One side of a leg trainer's belt drive needs a cover, 300 a year, that meets its counterpart on the drive's middle plane and keeps bedding and fingers out. From the crank axis and that plane, a 103 mm pulley turns about the axis and a 36 mm one about a point 97 mm back and 38 mm up, both reaching 63 mm out; a 27 mm hub passes out to the crank, which sweeps by at 73 mm, and a screw post stands behind the cover's front end, 3.5 mm above the axis and 12 mm out. The 70 mm square tube that carries the drive enters from behind, 38 mm above the axis, with a 75 mm square collar round it that ends 208 mm back, and two lugs rise from the tube 161 to 205 mm back, up to 30 mm out. Two round blocks, 16 mm thick and 35 mm long, are glued inside the cover's outer face and take screws from the far side; they stand on the drive plate, 31.5 mm out, one 129 mm back and 2 mm below the axis, the other 77 mm back and 22 mm below.

Pulley and crank leave 10 mm for the cover and its clearances. I put the outer face at 69 mm with a 2.5 mm wall: 3.5 mm clear of the pulleys inside, 4 mm clear of the crank outside.

Vacuum-formed ABS suits 300 a year. The outline is a taut line round three circles, the large one of 78.5 mm radius round the crank pulley, centred 3.5 mm above its axis, and two of 28 mm at the tube's end. That gives 293 × 157 mm, with no hollow to stretch the sheet. Walls lean 4°, and the outer edge has a 20 mm radius that sheds blankets. The rim is trimmed 0.25 mm short of the middle plane, so the two halves never fight.

Routing then opens what must pass: a 78 mm notch for the collar, 1.5 mm clear all round; one for the lugs, again with 1.5 mm beside them; and a 30 mm eye that leaves 1.5 mm round the hub, to keep lint out. A 4.5 mm hole in the front wall takes the post's screw.

CAD program (build123d, mm):

```python
"""Near drive cover.

The origin is on the square tube's axis, in the drive's middle plane, 375 mm behind the crank axis and 38 mm above it. x runs forward, y up, z outward.
"""

import functools
import math
from build123d import *

Z = Vector(0, 0, 1)
UP = (Align.CENTER, Align.CENTER, Align.MIN)
SIDES = (1, -1)
CLEAR = {3: 3.4, 4: 4.5, 5: 5.5, 6: 6.6, 8: 9, 10: 11}
WALL = 2.5
DRAFT = 4
SEAM = 0.25
INNER = 70
TUBE_WALL = 3
SHIM_T = 0.5  # between the tube's wall and the drive plate inside it
NOSE_W = 75
CRANK_X = 375
CRANK_Z = -38
DRIVE_POST = 35
DRIVE_OUT = INNER / 2 - TUBE_WALL - SHIM_T
DRIVE_FACE = DRIVE_OUT + DRIVE_POST + WALL
DRIVE_OUTLINE = [(188, 16, 28), (188, -24, 28), (CRANK_X, -34.5, 78.5)]
NOSE_POST_Y = 12
HUB_D = 27
GUIDE_X = 192
GUIDE_HUB_L = 47
GUIDE_EAR_T = 6


def polar(radius, degrees):
    return radius * math.cos(math.radians(degrees)), radius * math.sin(math.radians(degrees))


def place(at, up=Z, along=None):
    """A location whose z axis is up and whose x axis is along."""
    return Plane(at, x_dir=along, z_dir=up).location


def hole(at, way, d, depth, **finish):
    return dict(at=tuple(at), along=tuple(way), d=d, depth=depth, **finish)


def drill(holes):
    for h in holes:
        with Locations(place(h["at"], h["along"])):
            Cylinder(h.get("ream", h["d"]) / 2, h["depth"], align=UP, mode=Mode.SUBTRACT)
            if "tap" in h:
                Cylinder(h["tap"] / 2, h["tap_depth"], align=UP, mode=Mode.SUBTRACT)
            if "countersink" in h:
                Cone(h["countersink"] / 2, 0, h["countersink"] / 2, align=UP, mode=Mode.SUBTRACT)


def wrapped(circles):
    """The face that a string stretched round these circles (x, y, r), taken anticlockwise, encloses."""
    runs = []
    for (x0, y0, r0), (x1, y1, r1) in zip(circles, circles[1:] + circles[:1]):
        out = math.degrees(math.atan2(y1 - y0, x1 - x0) - math.acos((r0 - r1) / math.hypot(x1 - x0, y1 - y0)))
        runs.append((Vector(x0, y0) + Vector(polar(r0, out)), Vector(x1, y1) + Vector(polar(r1, out)), out))
    edges = []
    for (a, b, out), (c, _, on), (x, y, r) in zip(runs, runs[1:] + runs[:1], circles[1:] + circles[:1]):
        edges += [Edge.make_line(a, b), Edge.make_three_point_arc(b, Vector(x, y) + Vector(polar(r, out + (on - out) % 360 / 2)), c)]
    return Face(Wire(edges))


def rounded_path(points, radii):
    """A run of straights with a radius at each corner."""
    points, edges = [Vector(p) for p in points], []
    start = points[0]
    for before, corner, after, r in zip(points, points[1:], points[2:], radii):
        a, b = (before - corner).normalized(), (after - corner).normalized()
        half = math.radians(a.get_angle(b)) / 2
        first, last = (corner + v * r / math.tan(half) for v in (a, b))
        edges += [Edge.make_line(start, first), Edge.make_three_point_arc(first, corner + (a + b).normalized() * (r / math.sin(half) - r), last)]
        start = last
    return Wire(edges + [Edge.make_line(start, points[-1])])


def dome(outline, crown, edge, inset=0, skirt=0):
    """Solid of a formed cover over its rim (z = 0): drafted walls, a crown whose side view is given, and rounded edges.

    inset gives the room inside; skirt carries the walls on below the rim, so that this room cuts clean through it."""
    lean = math.radians(DRAFT)
    grow = skirt * math.tan(lean) - inset / math.cos(lean)
    rim = Face(outline.outer_wire().offset_2d(grow)) if grow else outline
    side = Face(crown.outer_wire().offset_2d(-inset)) if inset else crown
    with BuildPart() as body:
        extrude(Pos(0, 0, -skirt) * rim, crown.bounding_box().max.Y + skirt, dir=Z, taper=DRAFT)
        extrude(Plane.YZ * side, 600, both=True, mode=Mode.INTERSECT)
        top = [e for f in body.faces() if f.normal_at().Z > 0.3 for e in f.edges()]
        fillet([e for e in top if sum(e.is_same(o) for o in top) == 1], edge - inset)
    return body.part


def crown_of(points, radii=()):
    """Side view (y, z) of a cover's crown, closed far below its rim."""
    top = rounded_path(points, radii)
    a, b = Vector(points[0]), Vector(points[-1])
    corners = [b, Vector(b.X, -150), Vector(a.X, -150), a]
    return Face(Wire([*top.edges(), *(Edge.make_line(p, q) for p, q in zip(corners, corners[1:]))]))


def formed(form, seam=0):
    """Adds the shell of a formed cover; its rim is trimmed short by the seam."""
    add(form())
    add(form(WALL, 1), mode=Mode.SUBTRACT)
    if seam:
        split(bisect_by=Plane.XY.offset(seam))


NOSE_WAYS = [Vector(math.cos(math.radians(DRAFT)), 0, s * math.sin(math.radians(DRAFT))) for s in SIDES]  # square to the covers' drafted walls
NOSE_WALL = DRIVE_OUTLINE[2][2] - NOSE_POST_Y * math.tan(math.radians(DRAFT))
NOSE_SPOTS = [Vector(NOSE_WALL, DRIVE_OUTLINE[2][1] - CRANK_Z, s * NOSE_POST_Y) for s in SIDES]  # on their outsides
DRIVE_NOTCHES = [((150, 205), (-NOSE_W / 2 - 1.5, NOSE_W / 2 + 1.5), NOSE_W / 2 + 1.5), ((150, GUIDE_X + 24), (20, 60), GUIDE_HUB_L / 2 + GUIDE_EAR_T + 2)]  # x, y, depth: for the collar and the lugs
DRIVE_EYE = HUB_D + 3
DRIVE_NOSE_HOLE = hole(NOSE_SPOTS[0] + NOSE_WAYS[0] + (CRANK_X, CRANK_Z), -NOSE_WAYS[0], CLEAR[4], 7)


@functools.cache
def drive_form(inset=0, skirt=0):
    return dome(wrapped(DRIVE_OUTLINE), crown_of([(-200, DRIVE_FACE), (200, DRIVE_FACE)]), 20, inset, skirt)


@functools.cache
def make_near_drive_cover():
    with BuildPart() as cover:
        formed(drive_form, SEAM)
        for (x0, x1), (y0, y1), depth in DRIVE_NOTCHES:
            with Locations((x0, y0)):
                Box(x1 - x0, y1 - y0, depth, align=Align.MIN, mode=Mode.SUBTRACT)
        drill([hole((CRANK_X, CRANK_Z, DRIVE_FACE), -Z, DRIVE_EYE, 6), DRIVE_NOSE_HOLE])
    return cover.part


result = make_near_drive_cover()
```
